Holds one geared rotor drive in a toy aircraft's pod. Datum: rotor axis; heights from the shell seam; 0° points outboard.

- Shaft: 1.96 mm, in two bushes 5 mm across (5.09 over ribs), 2 mm long, between gear hub at -4.3 and propeller adapter at +17. The gear is nylon 6, of 11 mm pitch radius, cut for 0.12 mm backlash.
- Motor: 7 x 20 mm can, face down at -3.2, axis 13 mm toward 180°, within +0.05. Its 5 mm pinion passes below.
- Pod: radius 14.5, open toward 180°. Ledges at -3.9 from radius 12 at 0° and ±90°; 0.8 mm keys at ±90° from radius 13.2; bosses for 1.4 mm screws at radius 13.15, ±135°.
- Cover: 7 mm hole above +14.9.
- Guard tongues: 3 mm square, 8 mm either side of the 0° line, at -1.55, ending 1 mm past the axis. The 90° one is 0.8 wider inward. Outward 0.65 mm barbs catch 1.6 mm outboard of the axis.
- Guide two 0.7 mm motor wires.
- Lift 0.43 N; motor torque 1.2 mN m; warm motor.
- 200,000 yearly.

Gear centres matter most, so motor and bushes sit in one piece. I mould it in nylon 6, which stands the motor's warmth. In ordinary damp air it grows by about 0.7%, which alone takes the 13 mm centres 0.09 mm out, past the +0.05. Another 20 °C of warmth in the carrier adds 0.02 mm. The gear is nylon 6 too, and its 11 mm pitch radius grows 0.077 mm in damp, so the mesh opens far less, but the centres as drawn miss their limit. The mould must therefore set the motor's axis 0.09 mm nearer the mast, at 12.91 mm when dry. Damp then brings it to 13.00 mm and warmth to 13.02 mm, which leaves 0.03 mm for the moulding's own error. At worst the gears then sit 0.12 mm closer than drawn, which takes 0.09 mm of the 0.12 mm backlash, so they still run free.

A 0.8 mm deck, 28.7 mm across, lies on the ledges; notches take the keys and open slots take the screws. From it a mast rises to +16.6 mm. With a bush in each end, their middles are 18.9 mm apart, so a sideways push on the propeller tilts the shaft little. Three gussets and a web to the motor socket stiffen the mast. Its top is 6.8 mm across and enters the cover's hole.

The socket centres the can on a 6.97 mm seat, 3 mm long. Three crush ribs, which overlap the can by 0.09 mm each, keep it from turning when nylon swells. A 5.5 mm hole lets the pinion through.

Blocks on the deck catch each guard barb and back the tongue's other side, so the barbed prong has to bend before it can leave. A small fork inboard of the socket guides the wires.

CAD program (build123d, mm):

```python
"""Drive carrier. A round deck with the mast for the rotor's bushes, the motor's socket with a fork for its wires, and the catches for the guard. Nylon bears the motor's heat."""

import math
from build123d import *

RIB = 0.7
RIB_DRAFT = 0.6
MODULE = 0.4
PINION_TEETH = 10
GEAR_TEETH = 55
CENTRES = MODULE * (PINION_TEETH + GEAR_TEETH) / 2
MOTOR_D = 7
MOTOR_Z = -3.2
BUSH_SEAT = 5
BUSH_L = 2
BUSH_PROUD = 0.2
PRESS = 0.03
DECK_R, DECK_LOW, DECK_TOP = 14.35, -3.9, -3.1
MAST_D, MAST_TOP, MAST_BORE, MAST_STOP = 6.8, 16.6, 4.1, 14.9
SOCKET_D, SOCKET_TOP, SOCKET_GRIP, PINION_WAY = 9, 5.5, 3, 5.5
MOTOR_BITE = 0.18  # on the crests of the socket's ribs, which must still grip when the nylon is damp and warm
KEY_R = 13.2
LEAD_IN = 0.3
DECK_SCREW_R, DECK_SCREW_ANGLES = 13.15, (135, 225)  # on each side of the motor
CLEAR = 1.6
MOTOR_WIRE = 0.7
PINCH = 0.1
WIRE_FORK = 5.9
STRUT_W = 3
STRUT_Y = 8
TONGUE_TIP = -1
CATCH_X = 1.6
TONGUE_KEY = 0.8  # one tongue is so much wider, so that the guard does not go in upside down


def tan(degrees):
    return math.tan(math.radians(degrees))


def polar(r, degrees):
    return r * math.cos(math.radians(degrees)), r * math.sin(math.radians(degrees))


def turned(profile, x=0, y=0):
    """A body of revolution about an upright axis, from (radius, z) points that the axis closes."""
    with BuildPart() as body:
        with BuildSketch(Plane.XZ):
            with BuildLine():
                Polyline((0, profile[0][1]), *profile, (0, profile[-1][1]), close=True)
            make_face()
        revolve(axis=Axis.Z)
    return body.part.moved(Location((x, y, 0)))


def post(x, y, d, tip, root, draft=RIB_DRAFT):
    """A round boss or pin, d across at its tip and growing toward its root."""
    return turned([(d / 2, tip), (d / 2 + abs(root - tip) * tan(draft), root)], x, y)


def web(x0, x1, y0, y1, tip, root, draft=RIB_DRAFT):
    """A rib or block with these sizes at its tip, growing toward its root."""
    grow = 2 * abs(root - tip) * tan(draft)
    with BuildPart() as body:
        with BuildSketch(Plane.XY.offset(root)):
            with Locations(((x0 + x1) / 2, (y0 + y1) / 2)):
                Rectangle(abs(x1 - x0) + grow, abs(y1 - y0) + grow)
        extrude(amount=tip - root, taper=draft)
    return body.part


def block(x0, x1, y0, y1, z0, z1):
    return Solid.make_box(abs(x1 - x0), abs(y1 - y0), abs(z1 - z0), Plane((min(x0, x1), min(y0, y1), min(z0, z1))))


side, jaw, fork_end = STRUT_Y + STRUT_W / 2 + 0.1, MOTOR_WIRE - PINCH / 4, -CENTRES - WIRE_FORK
with BuildPart() as gussets:
    add([web(0, 8, -0.4, 0.4, MAST_STOP, DECK_TOP).rotate(Axis.Z, angle) for angle in (0, 120, 240)])
    add(turned([(5.6, DECK_TOP), (4.3, MAST_STOP)]).rotate(Axis.Z, 45), mode=Mode.INTERSECT)
with BuildPart() as carrier:
    with BuildSketch(Plane.XY.offset(DECK_LOW)):
        Circle(DECK_R)
        for r, start, end, width in ((9.4, -10, 10, 5), (8, 128, 138, 4.4), (8, 222, 232, 4.4)):
            SlotArc(Edge.make_circle(r, Plane.XY, start, end), width, mode=Mode.SUBTRACT)
        with GridLocations(0, 2 * DECK_R, 1, 2):
            Rectangle(1, 2 * (DECK_R - KEY_R + 0.15), mode=Mode.SUBTRACT)
        for angle in DECK_SCREW_ANGLES:
            with Locations(polar(DECK_SCREW_R + 2, angle)):
                SlotCenterToCenter(4, CLEAR, rotation=angle, mode=Mode.SUBTRACT)
    extrude(amount=DECK_TOP - DECK_LOW)
    mast = [(MAST_D / 2 + (MAST_TOP - DECK_LOW) * tan(RIB_DRAFT), DECK_LOW), (MAST_D / 2, MAST_TOP - 2 * LEAD_IN), (MAST_D / 2 - LEAD_IN, MAST_TOP)]
    add([turned(mast), post(-CENTRES, 0, SOCKET_D, SOCKET_TOP, DECK_LOW), gussets.part])
    add(web(SOCKET_D / 2 - CENTRES - 0.4, -MAST_D / 2 + 0.4, -RIB / 2, RIB / 2, SOCKET_TOP - 1, DECK_TOP))
    add(block(fork_end, -CENTRES, -jaw - RIB, jaw + RIB, DECK_LOW, DECK_TOP))
    for s, key in ((1, TONGUE_KEY), (-1, 0)):
        back = 2 * STRUT_Y - side - key
        add(web(fork_end + 0.1, -CENTRES, s * jaw, s * (jaw + RIB - 0.08), 3, DECK_TOP))
        add(block(CATCH_X + 0.1, CATCH_X + 5, s * side, s * (side + 1), DECK_TOP, -0.3))
        add(block(TONGUE_TIP + 0.8, CATCH_X + 5, s * back, s * (back - 1), DECK_TOP, -0.3))  # backs the guard's tongue, which is split into two prongs, so that the barbed one must bend
        add(block(TONGUE_TIP - 1.6, TONGUE_TIP - 0.15, s * (STRUT_Y - 1.4), s * (STRUT_Y + 1.4), DECK_TOP, -0.6))
    seat, deep = BUSH_SEAT / 2, BUSH_L - BUSH_PROUD
    bore = [(seat + 0.2, DECK_LOW), (seat, DECK_LOW + 0.3), (seat, DECK_LOW + deep), (MAST_BORE / 2 + 0.2, DECK_LOW + deep), (MAST_BORE / 2, MAST_TOP - deep), (seat, MAST_TOP - deep), (seat, MAST_TOP - 0.3), (seat + 0.2, MAST_TOP)]
    can = (MOTOR_D - PRESS) / 2
    socket = [(PINION_WAY / 2, DECK_LOW), (PINION_WAY / 2, MOTOR_Z), (can, MOTOR_Z), (can, MOTOR_Z + SOCKET_GRIP), (can + 0.2, MOTOR_Z + SOCKET_GRIP + 0.3), (can + 0.3, SOCKET_TOP)]
    add([turned(bore), turned(socket, -CENTRES)], mode=Mode.SUBTRACT)
    with Locations((-CENTRES, 0, MOTOR_Z)):  # crush ribs keep the can from turning; they reach the floor, so that the mould's pin draws free
        with PolarLocations((MOTOR_D - MOTOR_BITE) / 2 + 0.35, 3):
            Cylinder(0.35, SOCKET_TOP - MOTOR_Z - 0.6, align=(Align.CENTER, Align.CENTER, Align.MIN))

result = carrier.part
```
